Ultrapure water leaves the system here as a free jet into a hand-held vessel, at 1.5 L/min. The part must give nothing off to the water.

It hangs in the floor of a plastic head, 3.5 mm thick, through a 20.5 mm hole. Datum: the floor's underside on the hole's axis. An M20 x 1.5 lock nut, 6 mm high, clamps it from above. On top goes a push-fit elbow with a G1/4 stem 9 mm long, which seals with an O-ring on the upper end face. A steel panel stands 17 mm behind the axis, and nothing may touch it. Below there is free air.

Users knock vessels against it and wipe it with ethanol. Two per system, so 800 a year.

Stainless steel 316 stands pure water, ethanol and knocks. Every surface is round about one axis, so the part is turned from bar.

A 30 mm collar bears on the head's floor just over 4 mm wide round the hole, and still clears the panel by 2 mm. Above it the neck is 12 mm long: 3.5 mm for the floor and 6 mm for the nut leave 2.5 mm, so the elbow seats clear of the nut. The M20 thread begins 2.5 mm above the collar, after a 17.6 mm undercut where the tool can run out.

The G1/4 thread in the neck is 11 mm deep for the 9 mm stem. Below it the bore is 6 mm, where 25 cm³/s runs at 25 / 0.283 = 88 cm/s. The outside tapers to 10 mm at the tip, 25 mm below the floor, so it points into a narrow vessel.

CAD program (OpenSCAD, mm):

```openscad
// Nozzle.

$fn = 96;

NOZZLE_NECK = 12;
G14 = 13.16;
G14_DRILL = 11.8;
PORT_D = 20;
NOZZLE = [[10, -25], [20, -17], [26, -15], [26, -11], [30, -10], [30, -0.5], [29, 0]];
NOZZLE_TAP = 11;
NOZZLE_BORE = 6;
NOZZLE_STEM = [[17.6, 0], [17.6, 2.5], [PORT_D, 2.5], [PORT_D, NOZZLE_NECK - 1], [PORT_D - 2, NOZZLE_NECK]];
eps = 0.01;

// A round body about z, from its [diameter, z] outline.
module turned(outline) {
    rotate_extrude()
        polygon(concat(
            [[0, outline[0][1]]],
            [for (p = outline) [p[0] / 2, p[1]]],
            [[0, outline[len(outline) - 1][1]]]
        ));
}

difference() {
    turned(concat(NOZZLE, NOZZLE_STEM));

    translate([0, 0, NOZZLE_NECK])
        turned([
            [G14_DRILL, -NOZZLE_TAP - 3],
            [G14_DRILL, -NOZZLE_TAP],
            [G14, -NOZZLE_TAP],
            [G14, eps]
        ]);

    translate([0, 0, NOZZLE[0][1] - eps])
        cylinder(d = NOZZLE_BORE, h = -NOZZLE[0][1] + eps);
}
```
